- A robot's side brush hangs on a threaded spindle inside its output gear. When the motor reverses, something must hold the spindle back so that it screws itself up by 5 mm. This part gives that drag.
- Datum: the flat underside of the gearbox lid; distances are downward.
- The spindle's smooth head is 8 mm across. Lowered, it lies from 2.2 to 7.8 mm; raised, it ends at 2.8 mm and its upper part passes through an 8.4 mm hole in the lid. Below the head the spindle is 7 mm across.
- The output gear's top is at 8.1 mm; its end play lets it sink by 0.2 mm, and the spindle with it. A wall half round the axis leaves 17.8 mm across. On the open side the intermediate gear, which drives the output gear, reaches to 4.4 mm from the axis; its top is at 4.3 mm, and its end play lets it rise to 4.1 mm.
- Turns at 200 rpm whenever the robot sweeps; some dust.
- 50,000 a year.

The drag must be small and steady, since it also brakes the brush during all normal sweeping. Felt suits this: it gives way over a loose fit, keeps rubbing as it wears, and doesn't mind dust.

The ring's bore is 7.6 mm on the 8 mm head, a light grip of 0.2 mm all round. Outside it is 16 mm, which fits the room and leaves a broad face to glue under the lid, so the ring itself can't turn.

Its thickness follows from the stroke. With the brush down, the head starts 2.2 mm below the lid, so a thin ring would miss it and the brush would never start to climb. At 3.5 mm the ring grips 1.3 mm of the head when lowered and 2.8 mm when raised, and it stays 4.6 mm clear of the output gear.

The intermediate gear forbids a thicker ring: it would pass 0.3 mm under one of 4 mm, and only 0.1 mm at the top of its play. Felt varies by more than that, so some rings would rub on the gear and shed fibres into its teeth. The 3.5 mm are to be held within 0.3 mm: that leaves at least 0.3 mm to the gear, and still grips at least 0.8 mm of the lowered head, with the output gear at the bottom of its play.

Cut from sheet, it is a plain washer.

CAD program (CadQuery, mm):

```python
"""Felt ring. Its lower face lies at z = 0, and z points up, toward the lid."""

import cadquery as cq

# within 0.3, to clear the intermediate gear and still grip the lowered head
ring = cq.Workplane("XY").circle(16 / 2).circle(7.6 / 2).extrude(3.5)

result = ring
```
